A seated gym machine stands on three feet. This is what goes between the rear one and the floor.

Datum: centre of the foot, at floor level; y forward.
- The foot is the round end of a steel base plate, 128 mm across and 10 mm thick, with its underside 22 mm above the floor.
- A neck of the same plate, 90 mm wide, runs forward from it.
- The plate has a 10 mm hole at y = -45 for an 8 mm floor bolt, used at some sites.
- Load: up to 2,500 N down, with sideways shoves when people sit down.
- It must not mark finished floors, and bare steel edges must not catch toes or mops.
- Sweat and disinfectant.
- 150 a year.

Grip, a floor that stays unmarked and a soft edge all point to rubber, though not to any rubber: common black compounds stain vinyl and lacquered floors. The shoe needs a non-staining one that also stands sweat and disinfectant. I mould it in one piece, and every face can be drawn straight out of a simple two-part tool.

The body is a disc of 140 mm diameter. The plate lies in a pocket on 22 mm of solid rubber, where it is glued. The load spreads over about 12,700 mm² of floor, so 2,500 N gives only 0.2 MPa.

A rim 6 mm wide stands round the plate's edge. It takes the sideways shoves off the glue and hides the steel. It ends 1 mm below the plate's top. In front the pocket opens 94 mm wide, which leaves 2 mm each side of the neck.

The hole for the floor bolt is 12 mm, wider than the plate's, so the rubber never has to locate the bolt. The bottom edge is rounded 6 mm.

CAD program (CadQuery, mm):

```python
"""Rear shoe."""

import cadquery as cq

FOOT_TOP = 22
BASE_T = 10
TAIL_R = 64
TAIL_NECK = 45
BASE_TOP = FOOT_TOP + BASE_T
ANCHOR_D = 10
TAIL_ANCHOR = (0, -45)

shoe = (
    cq.Workplane("XY")
    .circle(TAIL_R + 6)
    .extrude(BASE_TOP - 1)
    .faces("<Z")
    .edges()
    .fillet(6)
)

# its rim lies round the base's tail
pocket = (
    cq.Workplane("XY", origin=(0, 0, FOOT_TOP))
    .circle(TAIL_R)
    .extrude(BASE_T)
    .moveTo(0, TAIL_R)
    .rect(2 * TAIL_NECK + 4, 2 * TAIL_R)
    .extrude(BASE_T)
)

anchor_hole = (
    cq.Workplane("XY")
    .moveTo(*TAIL_ANCHOR)
    .circle((ANCHOR_D + 2) / 2)
    .extrude(FOOT_TOP)
)

result = shoe.cut(pocket).cut(anchor_hole)
```
